- A removable top cover for a cargo drone's electronics; 100 a year.
- Datum: the aircraft's centre at the height of the arms' axes; x to the side, y aft, z up.
- Below it: a cover with a twelve-sided rim at z = −17.8, 0.5 mm inside the corners (±156, ±51), (±121.5, ±120.5) and (±37, ±174).
- Six arm roots leave every 60° from +x. Each is 67 mm wide and rises to z = 31.
- Inside: the flight controller to z = 75 at the centre; two satellite antennas of 30 mm at (34, 128) and (−34, −128), to z = 57; modules out to x = ±128, to z = 42.
- The antennas must see the sky through it.
- Four mounting blocks are bonded to its flat nose and tail walls, at x = ±24.
- Rain, sun, propeller wash; lifted off for service.

Satellite antennas rule out metal and carbon. A hundred covers a year don't earn an injection mould this large, so I vacuum form ABS over a male tool and rout the openings. Roof and skirt together have nearly twice the area of the footprint, so the sheet starts at 4 mm to leave about 2 mm on average, more on the roof and less on the skirt. Sun makes bare ABS brittle, so the sheet is bought with a cap layer of ASA, which goes outside.

The tool sets the shape. The skirt leans in by 3° so that the sheet releases, and the edges are rounded. The tall parts stand along the middle, so a faceted spine runs from nose to tail and tops out at z = 93. That leaves 16 mm over the flight controller for its leads. Beside it the roof is lower and slightly crowned, which stiffens thin sheet better than a flat would.

The skirt ends at z = −17, just above the lower cover. Its edge flares by 2.5 mm, so it stands 3 mm proud of the rim below and water drips clear of the joint. The six notches are 69 mm wide and reach z = 32, about 1 mm clear of each arm root, so the canopy lifts straight off.

CAD program (build123d, mm):

```python
"""Canopy. Heights are from the ground; the brief's datum, the arms' axes, lies at ARM_Z."""

import math
from functools import cache
from build123d import *

EAST = (1, 0, 0)
SIDES = (1, -1)
ARM_Z = 707
ARM_ANGLES = range(0, 360, 60)
ARMS = range(len(ARM_ANGLES))
BODY_CORNERS = [(156, 51), (121.5, 120.5), (37, 174)]  # a quarter of the twelve-sided outline
CLAMP_AT = (76, 134)  # how far from the centre each arm is clamped; the notches are placed from the outer one
SKIRT_Z = 690
SKIRT_DRAFT, LIP_W, LIP_H = 3, 2.5, 5
CANOPY_WALL, CANOPY_TOP = 2, 800
WING_TOP, WING_R_ACROSS, WING_R_ALONG = 788, 417, 603  # the crowned roof beside the spine
SPINE_FLAT, SPINE_EDGE, SPINE_FOOT, SPINE_STEP = 32, 78, 91, 22
EAVES_R, RIDGE_R, FACET_R = 4, 5, 12
SPINE_DECK = (84, 792, 2)  # where the deck ends: y, height, fall of the side facets
SPINE_NOSE = (182, 763, 9)
ARM_NOTCH_W, ARM_NOTCH_TOP = 69, ARM_Z + 32
FLOOR = (Align.CENTER, Align.CENTER, Align.MIN)
CUT = Mode.SUBTRACT


def body_outline(inset, radius, z=0):
    quarter = BODY_CORNERS + [(-x, y) for x, y in BODY_CORNERS[::-1]]
    with BuildSketch(Plane.XY.offset(z)) as sketch:
        Polygon(*quarter, *((-x, -y) for x, y in quarter), align=None)
        if inset:
            offset(amount=-inset, kind=Kind.INTERSECTION)
        fillet(sketch.vertices(), radius)
    return sketch.sketch


def spine_section(y, top, fall, inset):
    half = [(SPINE_FLAT, top - inset), (SPINE_EDGE - inset / 2, top - fall - inset), (SPINE_FOOT - inset, top - fall - SPINE_STEP - inset / 2)]
    with BuildSketch(Plane.XZ.offset(-y)) as sketch:
        Polygon(*half[::-1], *((-x, z) for x, z in half), align=None)
        fillet(sketch.vertices().filter_by(lambda v: SPINE_FLAT + 1 < abs(v.X) < SPINE_EDGE + 1), RIDGE_R - inset)
        fillet(sketch.vertices().filter_by(lambda v: abs(v.X) < SPINE_FLAT + 1), FACET_R - inset)
    return sketch.sketch


def eaves(faces):
    """The edges where a roof meets the skirt."""
    roof, skirt = ([edge for face in faces if low < face.normal_at().Z < high for edge in face.edges()] for low, high in ((0.3, 1.1), (0.03, 0.07)))
    return [edge for edge in roof if any(edge.is_same(other) for other in skirt)]


@cache
def canopy_form(inset, bottom=SKIRT_Z):
    """The canopy as one solid, that far inside its skin: a crowned roof and a faceted spine on a twelve-sided skirt."""
    lean = math.tan(math.radians(SKIRT_DRAFT))
    roof_axis = Axis((0, 0, WING_TOP - WING_R_ALONG), EAST)
    with BuildPart() as skirt:
        loft([body_outline(inset + (z - SKIRT_Z) * lean, 6 - inset, z) for z in (bottom, CANOPY_TOP + 5)], ruled=True)
    with BuildSketch(Plane.XZ) as crown:
        with Locations((0, WING_TOP - WING_R_ACROSS)):
            Circle(WING_R_ACROSS - inset)
        with Locations((0, WING_TOP)):
            Rectangle(340, 400, mode=Mode.INTERSECT)
    with BuildPart() as wings:
        revolve(crown.sketch.rotate(roof_axis, -25), roof_axis, 50)
        add(skirt.part, mode=Mode.INTERSECT)
        fillet(eaves(wings.faces()), EAVES_R - inset)
    with BuildPart() as form:
        y, top, fall = SPINE_DECK
        loft([spine_section(-y, top, fall, inset), spine_section(0, CANOPY_TOP, fall, inset), spine_section(y, top, fall, inset)])
        for side in SIDES:
            loft([spine_section(side * row[0], *row[1:], inset) for row in (SPINE_DECK, SPINE_NOSE)], ruled=True)
        add(skirt.part, mode=Mode.INTERSECT)
        fillet(eaves(form.faces()), EAVES_R - inset)
        add(wings.part)
        lip = {bottom: LIP_W + (SKIRT_Z - bottom) * lean, SKIRT_Z - inset / 3: LIP_W, SKIRT_Z + LIP_H + 2 - inset / 3: -1}  # how far it flares out at each height
        loft([body_outline(inset - flare, 6 - inset + flare, z) for z, flare in lip.items()], ruled=True)
    return form.part


def arm_notches(z0, z1):
    with PolarLocations(CLAMP_AT[1] + 30, len(ARMS)), Locations((0, 0, z0)):
        Box(60, ARM_NOTCH_W, z1 - z0, align=FLOOR, mode=CUT)


outside, inside = canopy_form(0), canopy_form(CANOPY_WALL, SKIRT_Z - 10)
with BuildPart() as canopy:
    add(outside)
    add(inside, mode=CUT)
    arm_notches(SKIRT_Z - 1, ARM_NOTCH_TOP)

result = canopy.part
```
